Design the front door of an outdoor IP65 electrical box, 20,000 a year. Take the centre of the box's 190 × 220 mm front flange as datum, Z outward. It carries a tongue 1.5 mm wide and 2.7 mm high on a 178 × 208 mm line, which must sink 2.6 mm into a foam strip of 5.5 × 7.5 mm held by the door. The door turns on 4 mm pins at X -104.5, Z 0, in two 31 mm gaps between eyes centred at Y ±63.5, where a 0.6 mm clip needs room at each outer end. A latch hook up to 69 mm wide grips a 3 mm round edge at X 95.75, Z 11.5, with up to 135 N when shut and some 200 N for a moment as it closes. A 5 mm padlock shackle passes at X 102, Y -75. Parts inside reach Z 19.5. Opened, the door bears 100 N down on its free edge.

Sun, rain and live parts behind it call for UV-stabilised PC V0, injection moulded with the mould parted on the hinge axis.

- The foam sits in a groove 5 mm wide at its mouth and narrowing inward. It grips the 5.5 mm strip without glue.
- A 1.5 mm rib beside the groove meets the flange and stops the squeeze at 2.6 mm, however hard the latch pulls.
- A skirt drops 4 mm past the flange's face and sheds water. It is cut back at hinges, latch and padlock.
- The face is 3.5 mm thick, with its inside at Z 20.5. That clears the parts behind by 1 mm.
- The latch edge is a bead 66 mm long, open along the mould's pull.
- Each knuckle is 29.85 mm long, which leaves 0.9 mm for the clip and 0.25 mm of play. Ribs brace the knuckles against the load on the free edge.

CAD program (CadQuery, mm):

```python
"""Door."""

import math
import cadquery as cq

WIDTH, HEIGHT, CORNER_R, FLANGE_R = 190, 220, 13, 16
WALL, DRAFT, PLAY = 3, 1, 0.25
SIDES = (1, -1)
GROOVE_INSET = 3.5
CROWN_INSET = 6.5
SKIRT_INSET = -2.5
TONGUE_H = 2.7
GASKET_W, GASKET_T = 5, 7.5
SQUEEZE = 2.6  # on the door's stop; the foam then pushes back with 0.15 N a mm, 115 N in all
GASKET_Z = TONGUE_H - SQUEEZE
DOOR_DEPTH, DOOR_T, SKIRT_H, SKIRT_T, DRIP, LIP_W = 24, 3.5, 9, 1.7, 4, 1.5
RELIEF_Y, RELIEF_L = -10.5, 153  # the drip edge is cut back along latch and padlock
DOOR_RIB_Y = 76
PIN_FREE = 4.2
RING_GAP = 0.9
HINGE_X, HINGE_Y, HINGE_R = -104.5, 63.5, 4.5
HINGE_L = 74
KNUCKLE_L = 31
STRIP_L = 2 * HINGE_Y + HINGE_L
EYE_X, EYE_Y, EYE_END, EYE_W, EYE_D = 102, -75, 109.5, 21, 5.5
TIE_X, TIE_PITCH = WIDTH / 2 - 0.6, 6.5  # ribs in the skirt behind knuckles and eye
SKIRT_TIES = [(x, y + n * TIE_PITCH) for x, y, k in ((-TIE_X, HINGE_Y, 2), (-TIE_X, -HINGE_Y, 2), (TIE_X, EYE_Y, 1)) for n in range(-k, k + 1)]
BEAD_X, BEAD_Z, BEAD_R, BEAD_L = 95.75, SKIRT_H + 2.5, 1.5, 66
ORIGIN = [(0, 0)]


def block(w, h, z0, z1, r=0, at=ORIGIN, taper=DRAFT):
    """A block with corners r that narrows from z0 to z1."""
    base = cq.Sketch().rect(w, h)
    if r:
        base = base.vertices().fillet(r)
    return cq.Workplane("XY", origin=(0, 0, z0)).pushPoints(at).placeSketch(base).extrude(z1 - z0, taper=taper)


def outline(inset, z0, z1, taper=DRAFT, r=CORNER_R):
    """A block that follows the box's outline."""
    return block(WIDTH - 2 * inset, HEIGHT - 2 * inset, z0, z1, r - inset, taper=taper)


def lug(profile, width, ys, parting=0):
    """An XZ profile made wide along Y, its ends drafted both ways from Z = parting."""
    tip = width / 2 / math.tan(math.radians(DRAFT))
    ends = (
        cq.Workplane("YZ")
        .polyline([(-width / 2, parting), (0, parting - tip), (width / 2, parting), (0, parting + tip)])
        .close()
        .extrude(WIDTH, both=True)
    )
    one = profile.extrude(width, both=True).intersect(ends).val()
    return cq.Workplane("XY").pushPoints([(0, y) for y in ys]).eachpoint(lambda loc: one.moved(loc))


def gussets(corners, ys, width=2):
    """Thin ribs with these XZ corners."""
    return lug(cq.Workplane("XZ").polyline(corners).close(), width, ys)


def bore(d, length, x):
    """A cylinder along Y."""
    return cq.Workplane("XZ").center(x, 0).circle(d / 2).extrude(length / 2, both=True)


def padlock_eye(inset, z0, z1):
    hole = cq.Workplane("XY", origin=(EYE_X, EYE_Y, z0)).circle(EYE_D / 2).extrude(z1 - z0)
    return (
        block(2 * EYE_W, EYE_W, z0, z1, 10, [(EYE_END - EYE_W, EYE_Y)])
        .copyWorkplane(cq.Workplane("YZ", origin=(WIDTH / 2 - inset - 1, 0, 0)))
        .split(keepTop=True)
        .cut(hole)
    )


def gasket_groove():
    floor = GASKET_Z + GASKET_T
    return (
        outline(GROOVE_INSET, 0, floor)
        .cut(outline(GROOVE_INSET + GASKET_W, 0, floor, -DRAFT))
        .faces(">Z").edges().fillet(1.5)
    )


hollow = SKIRT_H - WALL
door = outline(SKIRT_INSET, 0, SKIRT_H, r=FLANGE_R).faces(">Z").edges().fillet(1.5)
door = (
    door.union(outline(SKIRT_INSET, 0, -DRIP, r=FLANGE_R))  # drip edge, over the base's flange
    .cut(block(20, RELIEF_L, -DRIP, 0, at=[(WIDTH / 2, RELIEF_Y)]))
    .cut(block(20, STRIP_L + 2, -DRIP, 0, at=[(-WIDTH / 2, 0)]))
)

# crown, rounded on top and where it stands on the flat ring of the skirt
crown_x, crown_y = WIDTH / 2 - CROWN_INSET + 1, HEIGHT / 2 - CROWN_INSET + 1
door = door.union(outline(CROWN_INSET, SKIRT_H, DOOR_DEPTH)).faces(">Z").edges().fillet(5)
door = door.edges(
    cq.selectors.BoxSelector(
        (-crown_x, -crown_y, SKIRT_H - 0.5), (crown_x, crown_y, SKIRT_H + 0.5), boundingbox=True
    )
).fillet(3)
door = door.cut(
    outline(GROOVE_INSET + GASKET_W + LIP_W, 0, DOOR_DEPTH - DOOR_T).faces(">Z").edges().fillet(2)
)

# hollow of the skirt; the rib that stays meets the flange and limits the squeeze
door = door.cut(
    outline(SKIRT_INSET + SKIRT_T, -DRIP, hollow, r=FLANGE_R).cut(outline(GROOVE_INSET - LIP_W, hollow, 0))
)
door = door.cut(gasket_groove())
door = door.union(block(4, 1.5, hollow, 0.5, at=SKIRT_TIES))
door = door.union(padlock_eye(SKIRT_INSET, 0, WALL))

x = WIDTH / 2 - SKIRT_INSET - 1
door = door.union(
    gussets([(x, WALL), (x + 5, WALL), (x, WALL + 3.5)], [EYE_Y + j * (EYE_W / 2 - 2) for j in SIDES])
)
x = WIDTH / 2 - CROWN_INSET - 1
door = door.union(
    gussets(
        [(x, SKIRT_H), (x + 7, SKIRT_H), (x + 2.5, SKIRT_H + 9), (x, SKIRT_H + 9)],
        [j * DOOR_RIB_Y for j in SIDES],
    )
)
door = door.union(
    gussets(
        [(HINGE_X, WALL), (-WIDTH / 2 - 1.5, WALL), (-WIDTH / 2 - 1.5, SKIRT_H - 1), (-x, SKIRT_H - 1), (-x, DOOR_DEPTH - 4)],
        [y for at, y in SKIRT_TIES if at < 0],
    )
)  # brace the knuckles

bead = (  # the latch hooks over it
    cq.Workplane("XZ")
    .moveTo(BEAD_X - BEAD_R, BEAD_Z)
    .threePointArc((BEAD_X, BEAD_Z + BEAD_R), (BEAD_X + BEAD_R, BEAD_Z))
    .vLine(-4.2)
    .hLine(-2 * BEAD_R)
    .close()
)
door = door.union(lug(bead, BEAD_L, [0]))

knuckle = (
    cq.Workplane("XZ")
    .moveTo(HINGE_X + HINGE_R, 0)
    .lineTo(HINGE_X + 8, 0)
    .lineTo(HINGE_X + 8, 4)
    .lineTo(HINGE_X + math.sqrt(HINGE_R**2 - 4**2), 4)
    .threePointArc((HINGE_X - HINGE_R, 0), (HINGE_X + HINGE_R, 0))
    .close()
)
door = door.union(
    lug(knuckle, KNUCKLE_L - PLAY - RING_GAP, [j * (HINGE_Y + (PLAY - RING_GAP) / 2) for j in SIDES])
)
door = door.cut(bore(PIN_FREE, HEIGHT, HINGE_X))

result = door
```
